Please design the fixed half of a hand-turned friction wrist for a prosthetic hand. Heights z count from the elbow end of the ring that carries it.

That ring is 46.96 mm across and ends at z = 20.5; the forearm socket's rim is at z = 15. Four M2 countersunk screws enter the ring radially at z = 18. Above, an acetal ring presses in from the top: body 38.44 mm across, flange 45 mm across and 0.8 thick, seated at z = 28. The hand's plate, 46 mm across, turns on that flange. Below, a bronze washer 43 mm across rubs upward against your face at z = 25, and a nut 42.6 mm across turns under it.

The washer pulls with up to 300 N while the hand bends the joint with 8.5 N·m. Sleeves brush over the outside. Yearly need: 200.

The collar must hold two friction faces true to one axis. I turn it from 6061-T6, with all bores and the lower friction face cut in one chucking. Hard anodising gives the bronze washer a surface that wears slowly.

An inward flange from z = 25 to 28 takes the pull. Its 38.4 mm bore grips the acetal body by 0.04 mm. Under it, a 45 mm room clears the washer by 1 mm all round. The lower bore is 47 mm and its shoulder sits on the ring's end at z = 20.5.

Outside, 53 mm leaves a 3 mm wall at the screws, enough to sink their heads. From z = 22 the outside tapers to 47 mm at the top, so the collar runs into the 46 mm plate and a sleeve does not catch. At the flange the wall is still 2.5 mm.

The part in FreeCAD (millimetres):

```python
"""Wrist collar. Fixed half of the wrist's bearing"""

import math
import FreeCAD as App
import Part
from FreeCAD import Vector

M2_SINK = 4.5


def polar(radius, angle):
    return radius * math.cos(math.radians(angle)), radius * math.sin(math.radians(angle))


SPIGOT_D, SPIGOT_L = 47, 15  # the forearm socket's lamination seat
RING_TOP = 20.5
WRIST_D, COLLAR_TOP, COLLAR_FLANGE_Z, COLLAR_ROOM_D, COLLAR_BORE = 53, 28, 25, 45, 38.4
PLATE_D = 46
COLLAR_CONE = 6
COLLAR_SCREW_Z = 18


def radial(d, radius, z, depth, first, sink):
    """Four holes toward the wrist's axis."""
    cutters = []
    for a in range(first, 360, 90):
        at, along = Vector(*polar(radius, a), z), Vector(*polar(-1, a), 0)
        cutters.append(Part.makeCylinder(d / 2, depth, at, along))
        cutters.append(Part.makeCone(sink / 2, d / 4, sink / 2 - d / 4, at, along))
    return cutters


COLLAR_HOLES = radial(2.2, WRIST_D / 2, COLLAR_SCREW_Z, 3.2, 45, M2_SINK + 0.2)

r, seat, room, bore = WRIST_D / 2, SPIGOT_D / 2, COLLAR_ROOM_D / 2, COLLAR_BORE / 2
points = [(seat + 0.4, SPIGOT_L), (r - 0.4, SPIGOT_L), (r, SPIGOT_L + 0.4), (r, COLLAR_TOP - COLLAR_CONE), (PLATE_D / 2 + 0.5, COLLAR_TOP),
          (bore + 0.4, COLLAR_TOP), (bore, COLLAR_TOP - 0.4), (bore, COLLAR_FLANGE_Z), (room, COLLAR_FLANGE_Z), (room, RING_TOP),
          (seat, RING_TOP), (seat, SPIGOT_L + 0.4)]
profile = Part.Face(Part.makePolygon([Vector(x, 0, z) for x, z in points + points[:1]]))
collar = profile.revolve(Vector(0, 0, 0), Vector(0, 0, 1), 360)
collar = collar.cut(COLLAR_HOLES)

result = collar
Part.show(result)
```
